- 400,000 a year, two in each robot vacuum cleaner.
- Catches the robot's nose when it dips on a sill or in braking, and rolls on the floor or the sill.
- Heights are from the floor. The skid round the roller ends at 3.7 mm; the roller must stand below that, yet stay clear of a flat floor.
- Opening in the skid: 5.3 mm along the axis, 10.1 mm along the travel.
- Bearings: a pocket on each side of the opening, 3.0 mm wide and 8.4 mm long over both, with its floor at 5.7 mm. The chassis closes them at 8.7 mm and leaves 5.2 mm free between its two bearing faces.
- Load: half of the 3.4 kg robot, 17 N upward.
- Dust and hair; no lubrication.

There is no room for a separate pin, and none is needed: the roller and its two pegs are one acetal moulding, which runs dry in plastic pockets.

With the axis at 7.2 mm, a 9 mm diameter puts the tread 2.7 mm above the floor and 1.0 mm below the skid. The tread is 4.6 mm wide, which leaves 0.35 mm on each side of the opening. The pegs are 2.8 mm thick in 3.0 mm pockets, and 7.6 mm long over both ends.

Each peg takes 8.5 N about 1.7 mm from the web. That is 14.5 N mm on a section modulus of 2.16 mm³, or 7 MPa, which is low for acetal.

Both faces are recessed 0.8 mm round the pegs, so the middle is 3 mm thick and not 4.6. The tool parts square to the axis, through the middle of the tread.

CAD program (build123d, mm):

```python
"""Nose roller. The origin is its middle and z its axis, which lies level in the robot, 7.2 above the floor."""

from build123d import *

NOSE_ROLLER_D = 9
NOSE_PEG = 2.8
NOSE_HALF = 3.8


def poly(points, r=0):
    """An outline through points; a third number is that corner's radius."""
    turning = sum(a[0] * b[1] - b[0] * a[1] for a, b in zip(points, [*points[1:], points[0]]))
    with BuildSketch() as outline:
        Polygon(*[tuple(p[:2]) for p in points][:: 1 if turning > 0 else -1], align=None)
        for p in points:
            if radius := p[2] if len(p) > 2 else r:
                fillet(outline.vertices().sort_by_distance((p[0], p[1], 0))[0], radius)
    return outline.sketch


def turned(profile, first=None, last=None, at=(0, 0)):
    """A profile (r, z, corner) revolved about z, all round or between two bearings."""
    solid = revolve(Plane.XZ * poly(profile), Axis.Z, 360 if first is None else last - first, mode=Mode.PRIVATE).solid()
    return Pos(*at) * Rot(0, 0, 180 if first is None else 90 - last) * solid


side = [(0, NOSE_HALF), (NOSE_PEG / 2, NOSE_HALF), (NOSE_PEG / 2, 1.5), (3.1, 1.5), (3.1, 2.3), (NOSE_ROLLER_D / 2, 2.3, 0.8)]
with BuildPart() as roller:
    add(turned([*side, *[(p[0], -p[1], *p[2:]) for p in side[::-1]]]))

result = roller.part
```
